The right-hand track of our washing robot needs a side guard against fingers and spray, as part of a welded lift-off shell.

Coordinates: x from the centreline, y forward from the robot's origin, z from the glass. The shell's top sheet has its underside at z 141; its outer edge runs along y -270, x 258 and y 259, with corners of R28 behind and R20 in front. At the rear, the tail panel meets the guard at (162, -270). In front, a fixed bracket has its face at x 167. Track hardware reaches x 250.4, and roller screw heads up to z 29 must stay reachable. So must two screws at y -202 and -216, z 36, with a 4 mm key from the side. A lug for the rear spray bar bolts on behind with two M4 screws at x 179, z 66 and 86. 300 a year.

One strip of 2 mm 5052 wraps the track on three sides, so the only welds are along the top and at the tail. It is lasered flat with all its edges, then formed round two large radii, R26 and R18 inside, which bring its outer face flush with the top sheet's corners.

The side's inner face at x 256 clears the track hardware by 5.6. The front leg stops at x 169, 2 short of the bracket, so the shell can lift past it.

The lower edge does the access work. It never goes below z 31, which leaves the roller screws open. Behind, it rises from about 32 to 54 and stands at about z 39 and 47 over the two screws, so a 4 mm key goes in under it. Between the arches it bows up to about 41. Two 4.5 holes in the rear leg take the lug's screws.

That edge alone doesn't keep fingers out: 31 to 60 stays open between it and the glass, and a hand can reach the running track there. So the guard carries a strip of 2 mm sheet, which closes the gap down to z 5 on all three sides and comes off for the keys. The track mustn't run without it. A rubber lip won't do there, as a finger bends it aside.

Six 5.4 holes above the edge take M4 clinch nuts from inside: four along the side and one in the rear leg at z 62, and one in the front leg at z 68. The side's nuts reach in to x 254, 3.6 clear of the track hardware. The strip's screws are M4 x 6, which end flush with the nuts.

The strip is a piece of its own, asked of the shell's designer: 5052, bent to R28 and R20 inside, with its top edge 8 above the screws. Behind, from its end to x 185, it stops at z 59, under the lug and the spray bar's arm. It goes on outside; the wheels' rims, at x 248, then turn 10 inside it, which a fingertip doesn't reach through a gap of 5. Steps of 5 or more between panels would catch the strip, and have to be bridged.

The strip guards the three outer sides only. Between the hull and its ends, 9 stays open in front and 15 under the tail, and the hull's floor stands 19 above the glass. A finger can come round to the track by each of these ways. This guard can't close that; whether hull and tail get guards of their own is for the lead engineer to decide.

The part in build123d (millimetres):

```python
"""Right skirt."""

from build123d import *

SIDES = (-1, 1)  # left, right
FORE, AFT = (0, 1, 0), (0, -1, 0)
ON_BASE = (Align.CENTER, Align.CENTER, Align.MIN)
CLEAR = {3: 3.4, 4: 4.5, 5: 5.5, 6: 6.6, 8: 9.0}
CLINCH_HOLE = {4: 5.4, 5: 6.4, 6: 8.7}
COVER_T = 2
HULL_X = 162
SHELL_X, SHELL_REAR, SHELL_FRONT, SHELL_Z = 258, -270, 259, 143
SHELL_UNDER, SHELL_GAP = SHELL_Z - COVER_T, 2  # the gap lets the shell lift off past the fixed bracket
SHELL_R_FRONT, SHELL_R_REAR = 20, 28
SKIRT_Z, ARCH_FRONT, ARCH_REAR = 30, (165, 222, 60), (-185, -228, 54)  # each arch: from y, to y, height
SKIRT_BOW, SKIRT_BOW_R = 18, 1300  # between the arches its edge bows up over the rollers' screws
BRACKET_T = 5
ARM_X = 168.5
ARM_T = 6
BAR_LUG_T = 8
BAR_PIN_Z = 76
BAR_LUG_SCREW = 10
BAR_LUG_X = ARM_X + ARM_T + 0.5
STRIP_SCREW_Y, STRIP_SCREW_X = (-201, -67, 67, 201), 200  # along the side, and in both legs: they hold the strip that keeps fingers out
STRIP_SCREW_Z, STRIP_SCREW_FRONT_Z = 62, 68  # 8 or more above the edge


def outline(points, plane=Plane.XY):
    """A sketch through (u, v) corners; a third number rounds that corner."""
    with BuildSketch(plane) as sketch:
        corners = [p[:2] for p in points]
        clockwise = sum((b[0] - a[0]) * (b[1] + a[1]) for a, b in zip(corners, corners[1:] + corners[:1])) > 0
        Polygon(*(corners[::-1] if clockwise else corners), align=None)
        for u, v, radius in (p for p in points if len(p) == 3):
            fillet(sketch.vertices().sort_by_distance((u, v, 0))[0], radius)
    return sketch.sketch


def offset_line(points, by):
    """The line through these corners, moved to its left."""
    ways = [(Vector(b[:2]) - Vector(a[:2])).normalized() for a, b in zip(points, points[1:])]
    lefts = [Vector(-w.Y, w.X) for w in [ways[0], *ways, ways[-1]]]
    return [tuple(Vector(p[:2]) + (a + b) * (by / (1 + a.dot(b))))[:2] for p, a, b in zip(points, lefts, lefts[1:])]


def folded(points, t, plane=Plane.XY):
    """Section of a folded sheet that lies to the left of the points; a third number is that bend's inside radius."""
    near, far = [points[0]], offset_line(points, t)
    for k in range(1, len(points) - 1):
        a, b, c = (Vector(p[:2]) for p in points[k - 1:k + 2])
        turns_left, r = (b - a).cross(c - b).Z > 0, points[k][2]
        near.append((b.X, b.Y, r + t * turns_left))
        far[k] = (*far[k], r + t * (not turns_left))
    return outline([*near, points[-1], *far[::-1]], plane)


def holes(points, along, d, depth):
    with Locations(*[Plane(p, z_dir=along) for p in points]):
        Cylinder(d / 2, depth, align=ON_BASE, mode=Mode.SUBTRACT)


path = [(HULL_X, SHELL_REAR), (SHELL_X, SHELL_REAR, SHELL_R_REAR - COVER_T), (SHELL_X, SHELL_FRONT, SHELL_R_FRONT - COVER_T), (HULL_X + BRACKET_T + SHELL_GAP, SHELL_FRONT)]
(f0, f1, front_z), (r0, r1, rear_z) = ARCH_FRONT, ARCH_REAR
with BuildPart() as skirt:
    extrude(folded(path, COVER_T, Plane.XY.offset(SKIRT_Z)), SHELL_UNDER - SKIRT_Z)
    extrude(outline([(SHELL_REAR - 1, 0), (SHELL_FRONT + 1, 0), (SHELL_FRONT + 1, front_z), (f1, front_z, 30), (f0, SKIRT_Z, 60),
                     ((f0 + r0) / 2, SKIRT_Z + SKIRT_BOW, SKIRT_BOW_R), (r0, SKIRT_Z, 60), (r1, rear_z, 30), (SHELL_REAR - 1, rear_z)], Plane.YZ), SHELL_X + 1, mode=Mode.SUBTRACT)
    holes([(BAR_LUG_X + BAR_LUG_T / 2, SHELL_REAR, BAR_PIN_Z + e * BAR_LUG_SCREW) for e in SIDES], FORE, CLEAR[4], COVER_T)
    for spots, way in (([(SHELL_X, y, STRIP_SCREW_Z) for y in STRIP_SCREW_Y], (-1, 0, 0)),
                       ([(STRIP_SCREW_X, SHELL_REAR, STRIP_SCREW_Z)], FORE), ([(STRIP_SCREW_X, SHELL_FRONT, STRIP_SCREW_FRONT_Z)], AFT)):
        holes(spots, way, CLINCH_HOLE[4], COVER_T)

result = skirt.part
```
